- Stiffens the corner between a rail and the upright welded on it, in a stand for a car's hardtop.
- Datum: the corner where the upright's front face meets the rail's top. The brace's front face meets each of them 200 mm from this corner.
- Rail and upright are both 35 mm wide; the brace is welded to both.
- The front face carries foam 35 mm wide, and the hardtop may rest on it.
- Loads: about 450 N along the brace when the handle is pushed, and 250 N across its middle from the top.
- After welding, the frame is washed and powder coated in an oven.
- Yearly need: 6,000.

Equal legs of 200 mm set the angle at 45 degrees and the front face at 283 mm. I use 35 x 18 x 1.5 mm S355 tube, wide side to the front, so that the foam has a flat bed flush with its neighbours.

The loads are small for it. Along the tube, 450 N on about 145 mm² is 3 MPa. Across it, 250 N at mid-length gives 250 x 283 / 4 = 18 Nm, or 21 MPa.

Both ends are mitred on the saw at 45 degrees, which makes the rear face 247 mm long and lets each end sit flat for its weld. The welds close both ends, so gas and wash water need a way out. A 4 mm vent near each end does this. Both are in the rear face, where the foam doesn't cover them.

The part in OpenSCAD (millimetres):

```openscad
// Brace. Mitred at both ends; the long face, at -y, carries the pad.
//
// z runs along the tube from its toe on the rail; the origin is mid-tube there, not at the brief's corner.

$fn = 96;
eps = 0.01;

TUBE_W = 35;
TUBE_H = 18;
TUBE_R = 2.5;
TUBE_WALL = 1.5;
BRACE_RUN = 200;  // along the rail to the toe of the brace
BRACE_ANGLE = 45;
VENT_D = 4;  // at each end of the brace, for the welding gas and the wash before coating
VENT_AT = 30;
slope = tan(BRACE_ANGLE);
BRACE_RISE = BRACE_RUN * slope;
BRACE_L = norm([BRACE_RUN, BRACE_RISE]);

module rounded_rect(w, h, r) {
    offset(r = r)
        square([w - 2 * r, h - 2 * r], center = true);
}

// Stock tube along z from 0, its wide side along x.
module frame_tube(length) {
    linear_extrude(length)
        difference() {
            rounded_rect(TUBE_W, TUBE_H, TUBE_R);
            rounded_rect(TUBE_W - 2 * TUBE_WALL, TUBE_H - 2 * TUBE_WALL, TUBE_R - TUBE_WALL);
        }
}

module mitre() {
    rotate([90, 0, 90])
        linear_extrude(2 * TUBE_W, center = true)
            polygon([
                [-TUBE_H / 2 - eps, -eps / slope],
                [TUBE_H / 2 + eps, (TUBE_H + eps) / slope],
                [TUBE_H / 2 + eps, BRACE_L - (TUBE_H + eps) * slope],
                [-TUBE_H / 2 - eps, BRACE_L + eps * slope],
            ]);
}

module vents() {
    for (z = [VENT_AT, BRACE_L - VENT_AT])
        translate([0, TUBE_H / 2 + eps, z])
            rotate([90, 0, 0])
                cylinder(d = VENT_D, h = 2 * TUBE_WALL + eps);
}

module brace() {
    difference() {
        intersection() {
            translate([0, 0, -eps])
                frame_tube(BRACE_L + 2 * eps);
            mitre();
        }
        vents();
    }
}

brace();
```
